A welding robot stands on a cart's cabinet by four switchable magnets and is often lifted off. It needs a landing place there, 300 a year. From the centre of the place, the magnets' 50 × 86 mm feet lie at (±110, ±100), their long sides along y. Two locating posts, 25 mm across and tapped M8 from below, stand at (±110, 0). The cabinet top offers four M8 bolt holes at (±60, ±60) and is 320 mm deep along y. Other fixtures need 8 mm holes at (±135, ±140) and (0, ±122). When the arm stops hard, two neighbouring magnets pull up with about 1 kN each. Nothing may stand proud under the magnets, and spatter falls on the surface.

Magnets need bare, thick steel, so this is a 10 mm plate of S235. It is blackened, because a coat of paint would act as an air gap under the magnets. At 290 × 300 mm it reaches 10 mm past the magnets' feet in x and 7 mm in y, and still fits the cabinet top.

The outline is laser cut and the holes are drilled. Four countersunk M8 holes take the bolts from above; their heads lie 0.2 mm below the face. Two more are countersunk from below, for the screws that draw the posts down, so the plate still lies flat on the cabinet.

Two magnets pulling 1 kN each, up to 50 mm outside the bolts, bend the plate with 100 N m. Across the section weakened by the bolt holes that is 23 MPa.

The model, in CadQuery:

```python
"""Landing plate."""

import cadquery as cq

LANDING = (290, 300, 10)
LANDING_BOLTS = 120
MAGNET_GRID = (220, 200)
SPARE_HOLE, SPARE_GRID, SPARE_PITCH = 8, (270, 280), 244  # the landing plate's holes for other mountings
CLEAR = {2: 2.2, 3: 3.4, 4: 4.5, 5: 5.5, 6: 6.6, 8: 9}
SUNK, SUNK_BELOW = 2.24, 0.2  # ISO 10642: head over thread diameter; how far a head lies under the face

sink = SUNK * 8 + 2 * SUNK_BELOW

result = (
    cq.Workplane("XY")
    .box(*LANDING, centered=(True, True, False))
    .edges("|Z")
    .fillet(4)
    .faces(">Z")
    .workplane(origin=(0, 0, 0))
    .rarray(LANDING_BOLTS, LANDING_BOLTS, 2, 2)
    .cskHole(CLEAR[8], sink, 90)
    .rarray(*SPARE_GRID, 2, 2)
    .hole(SPARE_HOLE)
    .pushPoints([(0, SPARE_PITCH / 2), (0, -SPARE_PITCH / 2)])
    .hole(SPARE_HOLE)
    .faces("<Z")
    .workplane(origin=(0, 0, 0))
    .pushPoints([(MAGNET_GRID[0] / 2, 0), (-MAGNET_GRID[0] / 2, 0)])
    .cskHole(CLEAR[8], sink, 90)
)
```
